Two latches hold the foam belly hatch of a drone up against a stiff deck, and each needs a piece inside the foam that takes the clamping force, 300 a year in all. Below it lies a 1 mm cover plate of 35 x 31 mm with a central 4.5 mm hole for a hand-tightened M4 screw and four 2.4 mm holes at 26 x 22 mm; measured up from the plate's upper face, the foam pocket is 7 mm deep and 35.2 x 31.2 mm wide, an 8.3 mm hole continues upward on the screw's axis, and the deck's underside is at 23.5 mm, with a 6.4 mm hole on the same axis for the screw's nut. Reckon with 300 N from the screw, applied at every service.

If the screw pulled on foam, the hatch would creep and the latch would go slack. So this piece carries the force from plate to deck by itself: a boss of 8 mm outside and 4.5 mm inside reaches exactly 23.5 mm up. Its section is 34 mm², so 300 N gives 9 MPa. At the deck only the ring outside the nut's 6.4 mm hole bears, 18 mm², which makes 17 MPa there. PA12 bears both.

The base fills the pocket at 35 x 31 x 7 mm. That leaves 0.1 mm a side for glue and gives the hatch a broad grip. Four 1.7 mm pilots at 26 x 22 mm take tapping screws for the plate.

Four windows between the pilots and the boss lighten the base and leave outer walls of 2 mm. I sinter it, because a tall boss on a windowed base then comes out in one piece without tooling.

The model, in OpenSCAD:

```openscad
// Latch block. Carries the latch plate in the foam; the screw clamps its boss to the deck

$fn = 96;
eps = 0.01;

THIN_PLATE = 1;
CLEAR = 4.5;  // clearance hole
PILOT = 1.7;  // for the 2.2 tapping screws
FRAME_H = 7;
DECK_Z = 13;
LATCH_AT = [-96, 31, -11.5];
LATCH_PLATE = [35, 31];
LATCH_PITCH = [26, 22];
LATCH_BOSS = 8;

boss_h = DECK_Z - LATCH_AT[2] - THIN_PLATE;

module rounded_rectangle(size, r) {
    offset(r = r)
        square([size[0] - 2 * r, size[1] - 2 * r], center = true);
}

module frame() {
    difference() {
        rounded_rectangle(LATCH_PLATE, 3);
        for (x = [-1, 1], y = [-1, 1])
            translate([x * LATCH_PITCH[0] / 2, y * LATCH_PITCH[1] / 2])
                circle(d = PILOT);
        for (y = [-1, 1])
            translate([0, y * (LATCH_PITCH[1] - 3) / 2])
                rounded_rectangle([17, 8], 2);
        for (x = [-1, 1])
            translate([x * (LATCH_PITCH[0] - 4) / 2, 0])
                rounded_rectangle([9, 7], 2);
    }
}

difference() {
    union() {
        linear_extrude(FRAME_H) frame();
        cylinder(d = LATCH_BOSS, h = boss_h);
    }
    translate([0, 0, -eps])
        cylinder(d = CLEAR, h = boss_h + 2 * eps);
}
```
